Two proximity switches tell a filling machine's controller when its dosing crossbar nears either end of its stroke. They need a common holder.

Heights are above the lower plate's top, depths in front of the drive screw's axis.

- Crossbar: front face at depth 45 mm. Its underside comes down to 51 mm, its top rises to 466 mm.
- Switches: M12, 60 mm long, each held by two nuts. They face the crossbar at 2 mm and must see it in the last 3 mm of travel. Their height must be adjustable.
- Fixing points: M5 thread in the lower plate's top, at depth 38 mm; M5 thread in the upper plate's front face, at depth 75 mm and height 545 mm.
- Rib under the upper plate: flush with its front face, from height 405 to 525 mm. The upper switch and its inner nut sit in a 25 mm hole in it, centred at height 463 mm.
- The drive's forces pull on the guides between these plates. The holder must stay free of them.
- Room: a floor notch 32 mm wide, reaching to depth 82 mm.
- One per machine, 60 a year.

The switches weigh little, so what counts is that they stay in place and can be set. A strip of 3 mm 304, laser cut and folded once to an L, reaches both fixing points. Its foot lies on the lower plate and its long leg against the upper plate's front.

The strip is 24 mm wide, which leaves 4 mm on either side in the floor's notch. Its front, at a depth of 78 mm, also clears the notch by 4 mm.

The switches' slots are centred at heights of 54 and 463 mm, 3 mm inside the crossbar's edges at the ends of its stroke. Each is 12.5 mm wide and 24 mm long, so the lower switch can be moved by almost 6 mm either way. The upper one has only 2.7 mm either way, because its inner nut, 19.6 mm over the corners, lies in the rib's 25 mm hole.

The upper screw also passes a slot, 5.5 x 12 mm. The strip can slip there, so it takes no more of the guides' load than the screw's friction passes on. The foot is screwed down through a plain round hole, so the lower plate sets the switches' height.

The model, in build123d:

```python
"""Switch bar. Stands in front of the crossbar, from the lower (tie) plate to the upper plate. Origin: on the strip's middle line, in the lower plate's top, level with the drive screw's axis; the front is toward -y."""

import math
from types import SimpleNamespace
from build123d import *

X, Y, Z = Vector(1, 0, 0), Vector(0, 1, 0), Vector(0, 0, 1)
CUT = Mode.SUBTRACT
CLEAR = {4: 4.5, 5: 5.5, 6: 6.6, 8: 9, 10: 11, 12: 13.5, 16: 18}  # clearance holes, ISO 273


def at(point, way=Z, x=None):
    """The place whose z axis points along way, and whose x axis along x."""
    return Plane(Vector(point), x_dir=x or (Y if abs(Vector(way).X) > 0.9 else X), z_dir=way).location


def outline(points):
    """A face through corners (u, v) or (u, v, radius)."""
    corners, ends = [Vector(p[0], p[1]) for p in points], []
    for k, (p, here) in enumerate(zip(points, corners)):
        if len(p) < 3 or not p[2]:
            ends.append([here])
            continue
        back, ahead = (corners[k - 1] - here).normalized(), (corners[(k + 1) % len(points)] - here).normalized()
        half = math.acos(back.dot(ahead)) / 2
        leg = p[2] / math.tan(half)
        ends.append([here + back * leg, here + (back + ahead).normalized() * (p[2] / math.sin(half) - p[2]), here + ahead * leg])
    edges = []
    for before, this in zip(ends[-1:] + ends, ends):
        if (this[0] - before[-1]).length > 1e-6:
            edges.append(Edge.make_line(before[-1], this[0]))
        if len(this) == 3:
            edges.append(Edge.make_three_point_arc(*this))
    return Face(Wire(edges))


def folded(line, t, r=None):
    """The section of a sheet that lies left of a line of corners, bent to the inside radius r, or a corner's own."""
    corners = [Vector(p[0], p[1]) for p in line]
    lefts = [Z.cross(b - a).normalized() for a, b in zip(corners, corners[1:])]
    near, far = [], []
    for p, here, a, b in zip(line, corners, lefts[:1] + lefts, lefts + lefts[-1:]):
        inner, turn = p[2] if len(p) > 2 else r or t, a.cross(b).Z
        radii = (0, 0) if abs(turn) < 1e-9 else (inner + t, inner) if turn > 0 else (inner, inner + t)
        there = here + (a + b) * (t / (1 + a.dot(b)))
        near.append((here.X, here.Y, radii[0]))
        far.append((there.X, there.Y, radii[1]))
    return near + far[::-1]


def rect(u0, u1, v0, v1, r=0):
    return [(u0, v0, r), (u1, v0, r), (u1, v1, r), (u0, v1, r)]


def prism(axis, points, a, b, mode=Mode.ADD):
    """An outline extruded from a to b along an axis. Its corners are (y, z) for X, (x, z) for Y and (x, y) for Z."""
    plane, way = {"X": (Plane.YZ, X), "Y": (Plane.XZ, Y), "Z": (Plane.XY, Z)}[axis]
    extrude(Pos(way * min(a, b)) * plane.location * outline(points), abs(b - a), dir=way, mode=mode)


def boss(points, way, d, length, mode=Mode.ADD):
    """Round bosses that rise from the points along way."""
    with Locations(*[at(p, way) for p in points]):
        Cylinder(d / 2, length, align=(Align.CENTER, Align.CENTER, Align.MIN), mode=mode)


def drill(points, way, d, depth):
    """Holes that go in at the points along way; tapped holes are drawn at the thread's diameter."""
    boss(points, way, d, depth, CUT)


def catalogue(**rows):
    """A table of sizes; gives one set of them for each column."""
    return [SimpleNamespace(**dict(zip(rows, column))) for column in zip(*rows.values())]


DOSE_BALL, LIFT_BALL = catalogue(
    d=(25, 20),
    length=(525, 700),  # of the ball thread
    nut_d=(40, 36),  # g6
    nut_l=(85, 51),
    flange_d=(62, 58),
    flange_t=(12, 10),
    flats=(48, 44),  # of the flange, which face along y
    bolts=(51, 47),  # bolt circle
    hole=(6.6, 6.6),
    oil=(6, 6),  # thread for the grease nipple
    nut_z=(432, 453),  # where the nut's flange bears
    journal=(20, 15),  # h6, for the fixed bearing
    journal_l=(68, 46),  # with the lock nut's thread
    thread_l=(15, 12),
    thread_pitch=(1, 1),
    drive_d=(17, 12),  # h7, for the coupling
    drive_l=(25, 20),
    tail_d=(20, 15),  # h6
    tail_l=(19, 13),
    groove_z=(14, 9),  # from the tail's shoulder to the circlip's groove
    groove_d=(19, 14.3),
    groove_w=(1.3, 1.1),
    tail_tap=(0, 16),  # depth of an M6 thread in the tail's end
)
DOSE_SUPPORT, LIFT_SUPPORT = catalogue(
    bore=(20, 15),
    square=(68, 52),  # of the flange
    flange_d=(85, 63),
    length=(52, 32),
    bolts=(70, 50),  # bolt circle
    hole=(6.6, 5.5),
    pilot=(57, 40),  # g6
    pilot_l=(30, 17),
    flange_t=(22, 15),
    inner_l=(56, 36),  # inner rings and collars
)
FRAME_BEND = 4  # inside radius of the fold
PLATE_TOP = 980
PLATE_T = 40
PLATE_D = 150
SCREW_Z = PLATE_TOP - 2 - DOSE_SUPPORT.pilot_l  # the ball screw's upper shoulder
TIE_TOP = SCREW_Z - DOSE_BALL.length - 8
TOP_BUFFER = (59, 55)
CROSSBAR_TOP = SCREW_Z - DOSE_BALL.nut_z
CROSSBAR_T = 50
DOSE_STROKE = PLATE_TOP - PLATE_T - TOP_BUFFER[0] - CROSSBAR_TOP  # 365
SWITCH_BAR_W = 24
SWITCH_BAR_T = 3
SWITCH_FOOT_BOLT = -38
SWITCH_SLOT = 24
SWITCH_D = 12
SWITCH_LAP = 3
SWITCH_ZS = {"HOME": CROSSBAR_TOP - CROSSBAR_T + SWITCH_LAP, "LIMIT": CROSSBAR_TOP + DOSE_STROKE - SWITCH_LAP}

front, half, r = -PLATE_D / 2 - SWITCH_BAR_T, SWITCH_BAR_W / 2, SWITCH_D / 2 + 0.25
top, bolt = PLATE_TOP - PLATE_T / 2 - TIE_TOP, CLEAR[5] / 2
with BuildPart() as bar:
    prism("X", folded([(front, PLATE_TOP - TIE_TOP - 8), (front, 0), (SWITCH_FOOT_BOLT + 7, 0)], SWITCH_BAR_T, FRAME_BEND), -half, half)
    for z in SWITCH_ZS.values():  # sensor bracket M12
        prism("Y", rect(-r, r, z - TIE_TOP - SWITCH_SLOT / 2, z - TIE_TOP + SWITCH_SLOT / 2, r), front, front + SWITCH_BAR_T, CUT)
    prism("Y", rect(-bolt, bolt, top - 6, top + 6, bolt), front, front + SWITCH_BAR_T, CUT)  # a slot, so that the bar takes none of the guides' load
    drill([(0, SWITCH_FOOT_BOLT, 0)], Z, CLEAR[5], SWITCH_BAR_T)

result = bar.part
```
